Design the support for a tipping hopper's servo and for one end of its 8 mm hinge rod. It bonds to an ABS wall that the rod passes through. The datum is the rod's axis at that wall; distances run along the rod.

- The wall's top leans 3 degrees toward the servo. Room on it: 45 mm above the rod, 22 below (the lowest 8 rounded away), 15 each side.
- A rubber grommet, 14.5 mm across, stands 1.5 mm proud.
- Plain bush: 10 mm outside, 6.5 long behind a 15 mm flange that seats at 11.2 mm.
- Coupler: 18 mm diameter, from 12.4 to 29.4 mm.
- Servo: ears seat at 38.9 mm; case 40.4 x 20 mm, from 10.1 below the rod to 30.3 above; 3.9 mm tapping screws 14.65 below and 34.85 above, 5 each side.
- Torque 0.35 N m, 2 at stall.
- 300 a year.

Bush and servo share one axis, so one part holds both and nothing is lined up by hand. It is printed in ABS, which bonds to the wall with cement.

The base is 28 x 62 mm and 3 mm thick. Boss and posts lean 3 degrees on it, which cancels the wall's slope. The 20 mm boss has a 10.2 mm bore for the bush, and a recess behind it clears the grommet. The recess ends in a cone, so it prints without support.

Two posts, 9 x 22 mm, carry the ears with 0.4 mm of play at each end of the case. The lower one clears the coupler by 1.5 mm. At stall, 2 N m over the 49.5 mm between screws puts 40 N sideways on each post. On a 36 mm lever that is about 2 MPa, low even across printed layers. A rib ties the upper post to the boss.

Pilot holes are 3.1 mm wide and 12 mm deep.

The part in build123d (millimetres):

```python
"""Servo bracket.

The origin is the rod's axis at the wall; z stands square on the wall, 3 degrees off the rod, and y points down.
The wall is one end of the pocket that the hopper tips in. Sizes named _Y run along the rod from its middle, 113.8 mm before the origin.
"""

from build123d import *

SIDES = (1, -1)  # both ways from a middle
DRAFT = 3
GLUE = 0.1  # bond line
DECK_WALL = 2.2  # what forming leaves of 3 mm sheet
PILOT = {2.9: 2.3, 3.9: 3.1}  # holes for tapping screws
PILOT_DEPTH = 12
POCKET_LENGTH = 223
BED_FLOOR = 3
GROMMET = (14.5, 11, 1.5)  # rim, hole in the wall, thickness of each rim
BLOCK_Y = POCKET_LENGTH / 2 + DECK_WALL + GLUE  # where the bearing blocks lie on the pocket's end walls
BLOCK_BASE, BLOCK_BOSS = 28, 20
BUSH_Y = 125  # seat of the bushes' flanges
ROD_BUSH = (8, 10, 7.5, 15, 1)  # bore, outside, length, flange and its thickness
COUPLER_Y = BUSH_Y + ROD_BUSH[4] + 0.2
COUPLER = (18, 17, 13, 6)  # diameter, length, depth of the rod's bore, place of the set screw
SERVO_CASE = (40.4, 20, 10, 26.7)  # length, width, above and below the underside of its ears
SERVO_AXIS = 10.1  # from the end where the lead leaves
SERVO_EARS = (54.5, 2.5)
SERVO_HOLES = (49.5, 10)
SERVO_COLLAR = 11.6  # its top, over the underside of the ears
SERVO_MIDDLE = SERVO_AXIS - SERVO_CASE[0] / 2
SERVO_SCREWS = [(SERVO_MIDDLE + i * SERVO_HOLES[0] / 2, j * SERVO_HOLES[1] / 2) for i in SIDES for j in SIDES]
SERVO_Y = COUPLER_Y + COUPLER[1] + 0.4 + SERVO_COLLAR  # ears of the hopper servos, from the middle of the rod
TOWER = (9, 22)  # the posts under a servo's ears
TOWER_PLAY = 0.4  # at each end of the case
DOWN = (Align.CENTER, Align.CENTER, Align.MAX)


def slab(width, y0, y1, radius, z):
    """A rounded rectangle on the centreline, from y0 to y1, at height z."""
    with BuildSketch(Plane.XY.offset(z), mode=Mode.PRIVATE) as sketch:
        with Locations((0, (y0 + y1) / 2)):
            RectangleRounded(width, y1 - y0, radius)
    return sketch.sketch.face()


def turned(profile):
    """A solid of revolution about z, from radii and heights."""
    with BuildPart(mode=Mode.PRIVATE) as body:
        with BuildSketch(Plane.XZ):
            Polygon(*profile, align=None)
        revolve(axis=Axis.Z)
    return body.part


def bearing_block(top, reach):
    """A block that lies on a pocket's drafted end wall, from reach above the rod to top below it: its base, its boss and the room for grommet and bush."""
    height = BUSH_Y - GLUE - BLOCK_Y
    with BuildPart(mode=Mode.PRIVATE) as block:
        extrude(slab(BLOCK_BASE, -reach, top, 3, 0), BED_FLOOR)
        with Locations(Rot(DRAFT, 0, 0) * Pos(0, 0, height)):
            Cylinder(BLOCK_BOSS / 2, height - 1, align=DOWN)
            CounterSinkHole(ROD_BUSH[1] / 2 + GLUE, ROD_BUSH[1] / 2 + 0.5, height + 1, 90)
        room = GROMMET[0] / 2 + 0.5
        add(turned([(0, 0), (room, 0), (room, GROMMET[2] + 0.5), (0, GROMMET[2] + 0.5 + room)]), mode=Mode.SUBTRACT)
    return block.part


def servo_towers(ears, height):
    """The two posts for a servo, with their pilot holes: ears is the servo's frame on their tops, and they reach down by height."""
    with BuildPart(mode=Mode.PRIVATE) as towers:
        with BuildSketch(ears):
            with Locations(*[(SERVO_MIDDLE + end * (SERVO_CASE[0] / 2 + TOWER_PLAY + TOWER[0] / 2), 0) for end in SIDES]):
                RectangleRounded(*TOWER, 1.5)
        extrude(amount=-height)
        with Locations(ears), Locations(*SERVO_SCREWS):
            Hole(PILOT[3.9] / 2, PILOT_DEPTH)
    return towers.part


height = SERVO_Y - SERVO_EARS[1] - BLOCK_Y
half = SERVO_CASE[0] / 2 + TOWER[0] + 2
with BuildPart() as bracket:
    add(servo_towers(Rot(DRAFT, 0, 0) * Pos(0, 0, height) * Rot(0, 0, 90), height + 3))
    split(bisect_by=Plane.XY)
    add(bearing_block(SERVO_MIDDLE + half, half - SERVO_MIDDLE))
    with BuildSketch(Plane.YZ):  # rib from the boss to the upper post
        post = SERVO_MIDDLE - SERVO_CASE[0] / 2 - TOWER[0] / 2
        Polygon((1 - BLOCK_BOSS / 2, 1), (1 - BLOCK_BOSS / 2, BUSH_Y - BLOCK_Y - 2), (post, height - PILOT_DEPTH), (post, 1), align=None)
    extrude(amount=1.5, both=True)

result = bracket.part
```
